A robot's lift brake holds the load through a toothed belt, and this part must keep belt and pulley from dropping off the lower end of a vertical shaft, even if the pulley's own set screw works loose. Taking the pulley's lower face as z = 0, the pulley has a 19 mm bore and three M4 threads, 9 mm deep, on a 32 mm circle; the 19 mm shaft ends at z = +2 with an M6 thread 16 mm deep, and the 20 mm wide belt runs just above z = 0 with its back at 54 mm diameter. It turns at up to 2,100 rpm in a dry, closed riser, carries little more than the weight of pulley and belt, and 400 are needed a year.

The cap has to tie three things together: shaft, pulley and belt. It is a 3 mm flange of C45, turned from bar, with a boss 2 mm high.

The boss is 18.96 mm across, so it centres in the 19 mm bore and meets the shaft's end. One M6 screw through a 6.6 mm hole draws it onto the shaft. Three M4 screws through 4.5 mm holes on the 32 mm circle hold the pulley. If the set screw loosens, the pulley hangs on the cap and the cap on the shaft.

The flange is 55 mm across, half a millimetre beyond the belt's back all round, so the belt can't slip past it. Its edge on the belt's side has a 0.3 mm chamfer. The screw holes follow on the mill.

CAD program (build123d, mm):

```python
"""Screw pulley cap. Here z = 0 is the cap's underside; the pulley's lower face lies at z = 3."""

import math
from build123d import *

CLEAR = {3: 3.4, 4: 4.5, 5: 5.5, 6: 6.6, 8: 9, 10: 11, 12: 13.5, 16: 17.5}
SLIP = 0.04
LIFT_SHAFT = 19
LIFT_DRIVE = (8, 20, 22, 20)
HTD = {5: (1.14, 1.7), 8: (1.37, 2.2)}  # under the pitch circle, belt's back
CAP_BOSS = 2
LIFT_CAP_T = 3
LIFT_CAP_CIRCLE = 32
LIFT_END = (6, 16)
DOWN = (Align.CENTER, Align.CENTER, Align.MAX)
WAYS = {"+X": (1, 0, 0), "-X": (-1, 0, 0), "+Y": (0, 1, 0), "-Y": (0, -1, 0), "+Z": (0, 0, 1), "-Z": (0, 0, -1)}


def polar(r, angle):
    return r * math.cos(math.radians(angle)), r * math.sin(math.radians(angle))


def circle_of(d, count, first=0, x=0):
    """Evenly spaced spots on a bolt circle about (x, 0)."""
    return [(x + u, v) for u, v in (polar(d / 2, first + 360 * k / count) for k in range(count))]


def facing(way, level, spots=((0, 0),)):
    """Places on the face that looks along way; spots are the other two coordinates."""
    k = "XYZ".index(way[1])
    return [Plane((*s[:k], level, *s[k:]), (0, 1, 0) if k == 0 else (1, 0, 0), WAYS[way]).location for s in spots]


def outline(points, on=Plane.XY, r=0):
    """A polygon; r rounds all its corners, a third number only that one."""
    anticlockwise = sum(a[0] * b[1] - b[0] * a[1] for a, b in zip(points, [*points[1:], points[0]])) > 0
    with BuildSketch(on) as sketch:
        Polygon(*(p[:2] for p in (points if anticlockwise else points[::-1])), align=None)
        for p in points:
            if radius := (p[2] if len(p) > 2 else r):
                fillet(sketch.vertices().sort_by_distance(p[:2])[0], radius)
    return sketch.sketch


def section(*points):
    """Half the section of a round piece, from (diameter, z); a third number chamfers that corner."""
    corners, out = [Vector(p[0] / 2, p[1]) for p in points], []
    for k, (p, here) in enumerate(zip(points, corners)):
        beside = corners[k - 1], corners[(k + 1) % len(corners)]
        out += [here + (other - here).normalized() * p[2] for other in beside] if len(p) > 2 else [here]
    return outline([(v.X, v.Y) for v in out], Plane.XZ)


def drilled(places, d, depth):
    with Locations(*places):
        Cylinder(d / 2, depth, align=DOWN, mode=Mode.SUBTRACT)


def pulley_d(drive):
    pitch, teeth = drive[:2]
    return round(pitch * teeth / math.pi - HTD[pitch][0], 2)


def rim_d(drive):
    return round(pulley_d(drive) + 5)


def pulley_cap(drive, bore, t):
    """A flange on z = 0, whose boss enters the pulley's bore and is drawn onto the shaft's end."""
    revolve(section((0, 0), (rim_d(drive), 0), (rim_d(drive), t, 0.3), (bore - SLIP, t), (bore - SLIP, t + CAP_BOSS, 0.3), (0, t + CAP_BOSS)), Axis.Z)


def lift_cap_screws():
    return circle_of(LIFT_CAP_CIRCLE, 3, 60)


with BuildPart() as cap:
    pulley_cap(LIFT_DRIVE, LIFT_SHAFT, LIFT_CAP_T)
    drilled(facing("-Z", 0), CLEAR[LIFT_END[0]], LIFT_CAP_T + CAP_BOSS)
    drilled(facing("-Z", 0, lift_cap_screws()), CLEAR[4], LIFT_CAP_T)

result = cap.part
```
